- Job: a cross member under the cargo deck of a tracked carrier, tying the two side rails together.
- Datum: the vehicle's middle, y across, in mm.
- The rails are round 6061 tubes of 90 diameter, centred at y ±745 and level with the bearer's mid-height.
- Uprights 40 x 40, centred at y ±528.5, support it from below; their tops lie 30 under the rails' axes. The 1.5 deck sheet lies 30 above these axes.
- Load: two feet of a crate, 1.47 kN each and at least 600 apart, anywhere across the deck.
- An M10 lashing point at y ±630 pulls up with 0.5 kN. Its blind rivet nut needs a 13 hole and 25 of depth.
- Everything around it is welded, and 6061 yields at 110 MPa beside a weld.
- 360 a year. Mass counts.

With welds along the deck and at the uprights, I size this member for 110 MPa, not the parent metal's strength. The worst place puts the feet at y 150 and -450 mm. The support at y 528.5 mm then carries 1.05 kN, so the bending moment under the first foot is 1.05 kN x 0.3785 m = 398 N m.

A 40 x 60 x 1.5 mm box in 6061-T6, set on edge, has a section modulus of 4,970 mm³ and bears 80 MPa. Its 60 mm height also fills the space between uprights and deck exactly.

The box is sawn from stock. Each end is notched to the rail's 45 mm radius, so the weld runs round a close joint. The bearer measures 1,400 mm at mid-height and 1,423 mm over the notches' tips.

Only the top wall is drilled, with 13 mm holes at ±630 mm. The rivet nuts hang in the hollow, and the lower wall stays whole.

The model, in CadQuery:

```python
"""Deck bearer. It lies along x, which is the vehicle's y; z = 0 is the height of the rails' axes."""

import cadquery as cq

RAIL_D = 90
RAIL_Y = 745
BOX_W, BOX_H, BOX_WALL = 40, 60, 1.5
LASHING_Y = 630
RIVET_NUTS = {5: (7, 10, 1.5, 17, 5, 15), 6: (9, 13, 2, 19, 6, 17), 10: (13, 19, 2.5, 27, 9, 24)}  # hole, head, its thickness with the seal, length; from and to which depth it is tapped


def box_section(w, h, wall):
    return (
        cq.Sketch()
        .rect(w, h)
        .vertices()
        .fillet(wall)
        .reset()
        .rect(w - 2 * wall, h - 2 * wall, mode="s")
    )


def notched(section, span):
    """A tube between two rails that lie span apart, notched to fit them."""
    tube = cq.Workplane("YZ").placeSketch(section).extrude(span / 2 - 20, both=True)
    rails = (
        cq.Workplane("XZ")
        .pushPoints([(-span / 2, 0), (span / 2, 0)])
        .circle(RAIL_D / 2)
        .extrude(RAIL_D / 2, both=True)
    )
    return tube.cut(rails)


bearer = (
    notched(box_section(BOX_W, BOX_H, BOX_WALL), 2 * RAIL_Y)
    .copyWorkplane(cq.Workplane("XY", origin=(0, 0, BOX_H / 2)))
    .pushPoints([(-LASHING_Y, 0), (LASHING_Y, 0)])
    .hole(RIVET_NUTS[10][0], 2 * BOX_WALL)
)

result = bearer
```
